When a drone's ball gate is shut, a push rod presses with up to 275 N towards a fixed pivot, and a pair of these pieces, one on each side, holds it off. The pivot is a 5 mm steel pin that reaches 3 mm into each piece; 22 mm from it, an M3 screw clamps the pair against a 6 mm long spacer, on which the rod turns, and against a servo's arm that swings them through 70°. Shut, the three axes lie only 4° past a straight line, so slack matters. The yearly need is 400, for dusty outdoor use.

Each link takes half the thrust, 138 N, as plain compression between two holes. Strength is no problem: on the pin it makes 138 / (5 × 3) = 9.2 MPa. Accuracy is, because play in the holes would eat into the 4° that keeps the gate shut.

So the link is laser cut from 7075-T6 plate and its pivot hole is then reamed to 5.05 mm, a close running fit on the pin. The other hole is drilled and reamed to 3.1 mm in the same setting, close on the clamping screw, because a laser can be 0.1 mm out in 4 mm plate. The pivot hole is masked when the piece is anodised, so the coat doesn't change its fit.

At 4 mm thick, the link covers the pin's 3 mm with 1 mm to spare. Round ends of 16 mm leave about 5.5 mm of metal round the pivot, more than the load asks. The outline is symmetrical, so one piece serves either side.

The part in CadQuery (millimetres):

```python
"""Toggle link."""

import cadquery as cq

HORN_R = 22
RUNNING = 0.05
TOGGLE_T = 4
TOGGLE_W = 16
TOGGLE_PIN = (5, 12)
TOGGLE_SCREW = 3.1

# A bar with round ends
link = (
    cq.Workplane("XY")
    .center(HORN_R / 2, 0)
    .slot2D(HORN_R + TOGGLE_W, TOGGLE_W)
    .extrude(TOGGLE_T)
)

holes = (
    cq.Workplane("XY")
    .circle((TOGGLE_PIN[0] + RUNNING) / 2)
    .moveTo(HORN_R, 0)
    .circle(TOGGLE_SCREW / 2)
    .extrude(TOGGLE_T)
)

result = link.cut(holes)
```
